The bottom plate of a pool cleaner carries the filter bags and comes off for emptying without tools. One of these parts on each end wall holds it. Datum: a level line on the wall's outside, 3 mm thick there.

- Wall: two 4.2 mm holes on the datum line, 36 mm apart, reached from inside.
- Plate: its catch stands 4 mm out from the wall, 9 mm high, 33.5 mm wide at the bottom and narrower above, with its underside 60 mm below the datum and undercut by 6 degrees. Ramps on its upper side push this part outward as the plate goes up.
- Load: the plate with its bags and trapped water, about 75 N shared by two of these parts.
- Release: one thumb, no more than 15 N, from below, while the fingers take the plate's weight. It must snap shut by itself.
- A brush roller, 104 mm across, turns 34 mm below the datum, with its axis 55.6 mm off the wall.
- Sun and chlorinated water; 10,000 a year.

The brush passes 55.6 - 52 = 3.6 mm from the wall, so whatever hangs there must be flat. I use a springy arm 2.4 mm thick and 56 mm wide, with a window for the catch. The load runs straight up the arm and doesn't try to open it.

Each hook carries about 37 N. The bar under the window is 5 mm high and sees 37 x 36 / 8 / 10 = 17 MPa, even without help from the tab below it.

To release, the arm bends 4 mm outward. Taken as a cantilever below its gussets, it needs about 12 N at the tab with the plate's weight lifted off, and reaches 13 MPa, so it can be opened for years. The thumb's force is to be tested. The tab flares out 11 mm for the thumb, and also leads the catch in.

Two bosses take screws from inside the wall, up where the brush curves away. ASA suits the sun, and the whole hook comes from one simple mould.

The model, in FreeCAD:

```python
"""Base hook."""

import math
import FreeCAD as App
import Part
from FreeCAD import Vector

HOOK_Z, HOOK_W, HOOK_T, HOOK_HEEL, HOOK_BAR, HOOK_TAB = 86, 56, 2.4, 9, 5, (11, 6.5)  # the thumb tab: out and down
CATCH_Z = 26
CATCH_W = 36
CATCH_H = 9
CATCH_UNDERCUT = 6
CATCH_PLAY = 0.5
HOOK_SCREWS, HOOK_BOSS_D, HOOK_BOSS_H, HOOK_GUSSET = (-18, 18), 7.4, 12, 14
MEDIUM = (3.5, 13)
PILOT = {2.9: 2.3, 3.5: 2.8, 4.2: 3.4}
DRAFT = 0.6


def lean(height, angle=DRAFT):
    """How far a face at that angle runs out over a height."""
    return height * math.tan(math.radians(angle))


def pin(d, z0, z1, draft=DRAFT):
    """A round boss or core pin, d across at z0, that narrows toward z1."""
    return Part.makeCone(d / 2, d / 2 - lean(z1 - z0, draft), z1 - z0, Vector(0, 0, z0))


def rectangle(w, h, r, z):
    """The outline of a rectangle about the z axis, with corners of radius r."""
    x, y = w / 2 - r, h / 2 - r
    centres = [Vector(x, y, z), Vector(-x, y, z), Vector(-x, -y, z), Vector(x, -y, z)]
    if not r:
        return Part.makePolygon(centres + centres[:1])
    corners = []
    for i, centre in enumerate(centres):
        angles = [math.radians(90 * i + a) for a in (0, 45, 90)]
        corners.append([centre + Vector(r * math.cos(a), r * math.sin(a), 0) for a in angles])
    edges = []
    for i, corner in enumerate(corners):
        edges.append(Part.Arc(*corner).toShape())
        edges.append(Part.LineSegment(corner[2], corners[(i + 1) % 4][0]).toShape())
    return Part.Wire(edges)


def pad(w, h, r, z0, z1, draft=DRAFT):
    """A rounded rectangle, w by h at z0, that narrows toward z1."""
    d = lean(z1 - z0, draft)
    end = rectangle(w - 2 * d, h - 2 * d, r - d if r else 0, z1)
    return Part.makeLoft([rectangle(w, h, r, z0), end], True, True)


def prism(profile, width):
    """A solid through (y, z) corners, width across and centred on x = 0."""
    points = [Vector(-width / 2, y, z) for y, z in profile]
    return Part.Face(Part.makePolygon(points + points[:1])).extrude(Vector(width, 0, 0))


HOOK_L = HOOK_Z - CATCH_Z + CATCH_PLAY
HOOK_END = -HOOK_L - HOOK_BAR


def hook_tab():
    """The hook's flared end, which also leads the catch in."""
    tip = HOOK_END - HOOK_TAB[1]
    return prism([(HOOK_END, 0), (tip, HOOK_TAB[0]), (tip + HOOK_T - 0.3, HOOK_TAB[0] + 1.2), (HOOK_END + 1.4, HOOK_T), (HOOK_END + 1.4, 0)], HOOK_W - 12)


def make_base_hook():
    """Hangs on the chassis' end wall (z = 0). The base plate's catch lies in its window, so the load runs straight up the arm; a thumb on the tab frees it."""
    plate = pad(HOOK_W, HOOK_HEEL - HOOK_END, 4, 0, HOOK_T, 1)
    plate.translate(Vector(0, (HOOK_HEEL + HOOK_END) / 2, 0))
    hook = plate.fuse(hook_tab()).removeSplitter()

    window = pad(CATCH_W, CATCH_H + 2, 1, 0, HOOK_T, -CATCH_UNDERCUT)
    window.translate(Vector(0, (CATCH_H + 2) / 2 - HOOK_L, 0))
    hook = hook.cut(window)

    gusset = pad(1.6, HOOK_GUSSET, 0, HOOK_T - 0.5, HOOK_BOSS_H - 2)
    gusset.translate(Vector(0, -HOOK_GUSSET / 2, 0))
    # the gusset's top slopes up to the boss, 1 in 2.5
    low, high = -HOOK_GUSSET - 2.5, 1
    foot = HOOK_T + 0.5
    slope = prism([(low, 0), (high, 0), (high, foot + (high + HOOK_GUSSET) / 2.5), (low, foot - 1)], 10)
    gusset = gusset.common(slope)

    boss = pin(HOOK_BOSS_D, HOOK_T - 0.5, HOOK_BOSS_H)
    pilot = pin(PILOT[MEDIUM[0]] + 0.1, 0, HOOK_BOSS_H - 1.2, 0.5)
    places = [Vector(x, 0, 0) for x in HOOK_SCREWS]
    hook = hook.multiFuse([s.translated(p) for p in places for s in (boss, gusset)]).removeSplitter()
    for p in places:
        hook = hook.cut(pilot.translated(p))
    return hook.removeSplitter()


result = make_base_hook()
Part.show(result)
```
